The front bumper of a 3 kg model buggy takes the first contact for the nose and for a dart turret above it. One is needed.

Positions: x from the centreline (left positive), y forward of the front axle, z up from the nose plate's underside.

- Bolts up against the flat nose plate, 44 mm wide, from y = 9 to 70. Four 2.9 mm screws enter from below at x = ±13, y = 22 and 66.
- A rib on the nose's front reaches y = 71.5.
- A 4 mm screwdriver must pass upward at x = 16.9 and −17.1, each at y = 31.2 and 44.8.
- With the turret facing ahead, dart heads reach y = 79, well above. It turns 75° to either side, and near 70° left the outer head swings out to y = 134 at x = 10; stand ahead of them throughout.
- Front tyres at full lock sweep forward to y = 64 near x = ±110.
- Stay within y = 145, x = ±150 and 10 mm below the plate.
- Load: 30 N downward at x = 105, y = 90.
- Indoor use.

For one piece with ribs and a curved outline I print in PA12 powder; it needs no mould and bends before it breaks.

The base is a 3 mm blade that reaches y = 137.5, with swept-back horns to x = ±130.5. Their rear edge is hollowed and passes the tyre's sweep by about 9 mm at x = 110. A 2 mm lip stiffens that edge.

At x = 61 the blade is 60 mm deep. Alone it sees 30 x 44 / 90 = 15 MPa, against roughly 45 MPa for the material, and a 1.5 mm doubler underneath lowers that. Further in, an 8 mm high step wraps the nose plate. Its front wall starts at y = 72, just clear of the rib, and three gussets brace it from the front.

Four 3.2 mm holes take the screws, and four of 4.6 mm let the screwdriver through.

The turret sets how far forward the middle of the front edge stands. With the edge at y = 127.5, the outer dart head would pass it once turned more than about 45° to the left, by up to 7 mm, and meet a wall first. At y = 137.5 the edge stays about 3 mm ahead of the head's furthest reach.

CAD program (OpenSCAD, mm):

```openscad
// Bumper. Forward of the front axle is -y here, and the nose plate's underside is at z = 45.

$fn = 96;
eps = 0.01;

WALL = 2.5;
CLEAR = 3.2;

SERVO_L = 40.4;
SERVO_DOWN = 26.7;
SERVO_AX = 10.1;
CASE_SCREWS = [for (a = [1, -1], b = [1, -1]) [SERVO_AX - SERVO_L / 2 + a * 17, b * 6.8, -SERVO_DOWN]];
NOSE_FLOOR = 45;
NOSE_FRONT = -66;
TURRET_PAD = 76.5;
BUMPER_T = 3;
BUMPER_STEP = 53;
BUMPER_WALL_Y = -74.5;
GUSSET_PITCH = 14.3;
NOSE_SCREWS = [for (y = [NOSE_FRONT, -22], s = [1, -1]) [s * 13, y, NOSE_FLOOR - BUMPER_T]];
TAPE_T = 1.5;
PAN_SERVO = [10, -38, TURRET_PAD + TAPE_T + SERVO_DOWN];
POST_T = 3;
PAN_SCREWS = [for (p = CASE_SCREWS) PAN_SERVO + p - [0, 0, POST_T]];  // longer ones take the place of the servo's case screws

front = [0, -137.5];  // the front stands ahead of the outer dart head, which swings out to y = -134
corner = [101.5, -106.5];
tip = [130.5, -66];
root = [60, -66];
front_rise = corner.y - front.y;
front_r = (corner.x * corner.x + front_rise * front_rise) / (2 * front_rise);
front_fillet = 1.5;
front_sweep = 72;  // reaches just past both corners

hollow = [[128, -63], [114, -71.5], [98, -76], [79, -74.5], root];
shelf = [
    [24.5, -34], [32.5, -34], [35, -54], [46, -63], root, [60, -69.5], [28, -69.5],
    [28, BUMPER_WALL_Y], [0, BUMPER_WALL_Y], [0, BUMPER_WALL_Y + WALL], [24.5, BUMPER_WALL_Y + WALL]
];
lip = concat([for (i = [0:3]) hollow[i] + [0.3 * -1 + 0.6, -2.8]], [[59, -68.6]]);

// An outline from its left half.
function whole(half) = concat(half, [for (i = [len(half) - 1:-1:0]) if (half[i].x != 0) [-half[i].x, half[i].y]]);

// Slope at the first of four points, from the cubic through them.
function end_slope(t, p, k) =
    let (
        a = k[0], b = k[1], c = k[2], d = k[3],
        ab = (p[b] - p[a]) / (t[b] - t[a]),
        bc = (p[c] - p[b]) / (t[c] - t[b]),
        cd = (p[d] - p[c]) / (t[d] - t[c]),
        abc = (bc - ab) / (t[c] - t[a]),
        bcd = (cd - bc) / (t[d] - t[b]),
        abcd = (bcd - abc) / (t[d] - t[a])
    )
    ab + (t[a] - t[b]) * abc + (t[a] - t[b]) * (t[a] - t[c]) * abcd;

// Settles the inner slopes until the curvature is continuous.
function relax(t, p, m, n = 50) =
    n == 0 ? m : relax(t, p, [
        for (i = [0:len(p) - 1])
            (i == 0 || i == len(p) - 1) ? m[i] :
            let (a = t[i] - t[i - 1], b = t[i + 1] - t[i])
            (3 * (b / a * (p[i] - p[i - 1]) + a / b * (p[i + 1] - p[i])) - b * m[i - 1] - a * m[i + 1]) / (2 * (a + b))
    ], n - 1);

// A smooth cubic curve through four or more points, n segments to a span.
function spline(p, n = 20) =
    let (
        last = len(p) - 1,
        t = [for (i = 0, s = 0; i <= last; s = s + (i < last ? norm(p[i + 1] - p[i]) : 0), i = i + 1) s],
        start = end_slope(t, p, [0, 1, 2, 3]),
        end = end_slope(t, p, [last, last - 1, last - 2, last - 3]),
        m = relax(t, p, [for (i = [0:last]) i == 0 ? start : i == last ? end : [0, 0]])
    )
    concat([
        for (i = [0:last - 1], j = [0:n - 1])
            let (u = j / n, v = 1 - u, h = t[i + 1] - t[i])
            p[i] * (1 + 2 * u) * v * v + p[i + 1] * u * u * (3 - 2 * u)
                + h * (m[i] * u * v * v - m[i + 1] * u * u * v)
    ], [p[last]]);

module holes(places, d, depth) {
    for (p = places)
        translate(p - [0, 0, eps]) cylinder(d = d, h = depth + 2 * eps);
}

// Cuts the curved front edge and rounds its top.
module front_cutter() {
    r = front_r - front_fillet;
    z = NOSE_FLOOR - front_fillet;
    translate([0, front.y + front_r, 0])
        rotate([0, 0, -90 - front_sweep / 2])
            rotate_extrude(angle = front_sweep, $fn = 360)
                polygon(concat(
                    [[r, NOSE_FLOOR + 1]],
                    [for (a = [90:-7.5:0]) [r + front_fillet * cos(a), z + front_fillet * sin(a)]],
                    [[front_r, NOSE_FLOOR - BUMPER_T - 1], [front_r + 30, NOSE_FLOOR - BUMPER_T - 1], [front_r + 30, NOSE_FLOOR + 1]]
                ));
}

module blade() {
    beyond = 2 * corner - tip;
    difference() {
        translate([0, 0, NOSE_FLOOR - BUMPER_T])
            linear_extrude(BUMPER_T)
                polygon(whole(concat(
                    [beyond, tip],
                    spline(hollow),
                    [shelf[3], shelf[2], shelf[1], shelf[0], [24.5, -16]]
                )));
        front_cutter();
    }
}

module raised() {
    translate([0, 0, NOSE_FLOOR]) {
        linear_extrude(BUMPER_STEP - NOSE_FLOOR) {
            polygon(shelf);
            mirror([1, 0]) polygon(shelf);
        }
        // lip along the horn's back edge
        edge = spline(lip);
        outline = concat(edge, [for (i = [len(edge) - 1:-1:0]) edge[i] + [-0.3, 2]]);
        linear_extrude(2) {
            polygon(outline);
            mirror([1, 0]) polygon(outline);
        }
    }
}

module gusset(x, toe) {
    translate([x - 0.9, 0, 0])
        rotate([90, 0, 90])
            linear_extrude(1.8)
                polygon([
                    [BUMPER_WALL_Y + 1, NOSE_FLOOR], [toe, NOSE_FLOOR],
                    [BUMPER_WALL_Y, BUMPER_STEP], [BUMPER_WALL_Y + 1, BUMPER_STEP]
                ]);
}

difference() {
    union() {
        blade();
        raised();
        for (g = [[-GUSSET_PITCH, -102], [0, -113], [GUSSET_PITCH, -102]])
            gusset(g[0], g[1]);
        // doubler
        translate([0, 0, NOSE_FLOOR - BUMPER_T - 1.5])
            linear_extrude(1.5)
                polygon(whole([[24, -71], [60, -72], [100, -81], [96, -101], [50, -116], [0, -121]]));
    }
    // rings beside the gussets
    for (s = [1, -1], k = [[1, -93], [3, -78.5]])
        translate([s * k[0] * GUSSET_PITCH / 2, k[1], NOSE_FLOOR - 0.4])
            linear_extrude(0.4 + eps)
                difference() {
                    circle(3.5);
                    circle(2.7);
                }
    holes(NOSE_SCREWS, CLEAR, BUMPER_T);
    holes([for (p = PAN_SCREWS) p - [0, 0, 40]], 4.6, 40);  // a screwdriver's way to the pan servo
}
```
